A ball screw's two thrust bearings are clamped on its journal between a shoulder and a spacer. Your part does the clamping and must not work loose at 3,000 rpm with constant reversals.

The journal has an M6 × 0.75 thread that ends 6 mm beyond the spacer; after that the shaft is 5 mm and a coupling follows. The spacer is 8.8 mm across with a ground face. A fixed plate lies 0.5 mm behind the spacer's end. The heads of its four screws leave a circle of 18 mm free around the shaft. The fitter reaches the part along the shaft, through a 30 mm bore, and can also get a small key in from above. The load's thrust is 63 N. Quantity: 900 a year.

The bearings run true only if the clamping face is square to the thread, so thread and face are turned in one chucking, from C45 bar, and blackened.

The nut is 14 mm across, which clears the screw heads by 2 mm, and 5 mm long, which gives 6.7 turns of thread. A hexagon would leave little room for a socket among those heads. Instead, two holes of 2 mm, 10 mm apart and 2.5 mm deep, take a pin spanner along the shaft.

To stop it loosening, an M3 hole goes in from the side at mid-length, for a set screw with a brass tip. The soft tip presses on the fine thread without bruising it. The wall there is 4 mm, so a 4 mm set screw ends flush and nothing sticks out as it spins. The spanner holes lie a quarter turn from it, so the bores don't meet.

The model, in build123d:

```python
"""Lock nut."""

import math
from build123d import *

LEAD_IN = 0.3
SIDES = (-1, 1)
FIXED_BEARING = (6, 15, 5)
LOCK_D = 14
LOCK_T = 5
SPANNER_D, SPANNER_DEPTH, SPANNER_X = 2, 2.5, 5  # two holes for a pin spanner
LOW = (Align.CENTER, Align.CENTER, Align.MIN)


def drilled(*steps):
    """A blind hole under z = 0 from steps of (diameter, depth), ending in the drill's point."""
    outline, top = [(0, 0)], 0
    for d, depth in steps:
        outline += [(d / 2, -top), (d / 2, -depth)]
        top = depth
    with BuildPart() as hole:
        with BuildSketch(Plane.XZ):
            Polygon(*outline, (0, -top - steps[-1][0] / 2 * math.tan(math.radians(20))), align=None)
        revolve(axis=Axis.Z)
    return hole.part


with BuildPart() as nut:
    Cylinder(LOCK_D / 2, LOCK_T, align=LOW)
    chamfer(nut.edges().filter_by(GeomType.CIRCLE), LEAD_IN)
    with Locations(*[(s * SPANNER_X, 0, LOCK_T) for s in SIDES]):
        add(drilled((SPANNER_D, SPANNER_DEPTH)), mode=Mode.SUBTRACT)
    Hole(FIXED_BEARING[0] / 2)  # M6 x 0.75
    with Locations(Plane((0, LOCK_D / 2, LOCK_T / 2), z_dir=(0, 1, 0))):
        Hole(3 / 2, LOCK_D / 2)

result = nut.part
```
